Glass sheets stand on edge across 14 parallel bars, the floor of a travelling store. Design the long rear part of one bar.

- Datum: the bar's top, at the joint with a short front part (a tube 50 mm wide, 150 mm deep).
- From the joint the bar runs 4,992 mm to the rear sill, whose face covers the bar's upper 100 mm. The whole span, front part included, is 5,330 mm.
- 95 upright tubes, 15 mm thick, plug into the top through bushes for 18 mm holes. They are 47 mm apart, the first 23.5 mm from the joint, and lean back 8 degrees. Each also needs a rest below its bush.
- Load: 8.8 kN of glass, spread evenly from 90 to 4,790 mm of the span, plus the tubes.
- Sag: 15 mm at most.
- Fixed parts stand 223 mm below the top, and rollers leave 60 mm of width.
- 280 a year.

Sag over 5.33 m asks for depth, and the fixed parts below limit it. A 50 x 200 x 4 tube has I of about 8.2 million mm⁴ and sags 11 mm under the glass, about 13 mm with its own weight and the tubes. That leaves some 10 mm below. A 150 mm deep tube would sag 24 mm.

Rectangular tube also gives the leaning tubes two supports, the bush in the top wall and the bottom wall inside. The 18 mm holes therefore pierce the top only, and the bottom wall, which is in tension, stays whole.

The bar is sawn from stock. Its front end is mitred at the tubes' 8 degrees, so the joint passes midway between two of them at every height. At this number a drilling jig set to the lean pays: it places all 95 holes alike in every bar. S355 keeps the stress, about 110 MPa at a hole, far from yield.

The model, in build123d:

```python
"""Floor bar. Its top is at z = 0, where the joint with the front part is at y = -1892 and the rear sill at y = 3100."""

import math
from build123d import *

LEAN, LINE_HEIGHT = 8, 560
SLOPE = math.tan(math.radians(LEAN))
PLATE_T = 12
BASE_TOP = 240
SEAT = (140, 478, 10)
RAIL_Z = BASE_TOP + SEAT[2]
CARRIAGE_H = 48
CAGE_FRONT, CAGE_BACK = -2330, 3200
POST = (100, 100, 6)
RUNNER = (60, 80, 5)
EDGE_BAR = (50, 150, 4)
FLOOR_BAR, NOSE_RODS = (50, 200, 4), 6
PAD_Z = RAIL_Z + CARRIAGE_H
RUNNER_Z = PAD_Z + PLATE_T
FLOOR_Z = RUNNER_Z + RUNNER[1]
FLOOR_TOP = FLOOR_Z + EDGE_BAR[1]
SLOT_PITCH = 47
DIVIDERS = range(-46, 55)  # the upright tubes' numbers; the first six stand in the front part
SPLICE = DIVIDERS[NOSE_RODS] - 0.5
BUSH_HOLE = 18
BEAD_D = 28


def rod_y(divider, z):
    """Where an upright tube's axis passes z, here a height over the workshop floor."""
    return divider * SLOT_PITCH + BEAD_D / 2 / math.cos(math.radians(LEAN)) + (z - LINE_HEIGHT) * SLOPE


def tube(w, h, wall):
    """Cold-formed hollow section, EN 10219."""
    with BuildSketch() as s:
        RectangleRounded(w, h, 2 * wall)
        RectangleRounded(w - 2 * wall, h - 2 * wall, wall, mode=Mode.SUBTRACT)
    return s.sketch


def holes(points, into, d, depth):
    with Locations(*[Plane(p, z_dir=-Vector(into)).location for p in points]):
        Hole(d / 2, depth)


section = FLOOR_BAR
dividers = DIVIDERS[NOSE_RODS:]
keep = Keep.TOP

w, h, wall = section
front, mouths = CAGE_FRONT + POST[1], [(0, rod_y(k, FLOOR_TOP), 0) for k in dividers]
with BuildPart() as p:
    extrude(Pos(0, front, -h / 2) * (Plane.XZ * tube(*section)), amount=front + POST[1] - CAGE_BACK)
    if keep:
        split(bisect_by=Plane((0, rod_y(SPLICE, FLOOR_TOP), 0), z_dir=(0, 1, -SLOPE)), keep=keep)
    holes(mouths, (0, -SLOPE, -1), BUSH_HOLE, 2 * wall)

result = p.part
```
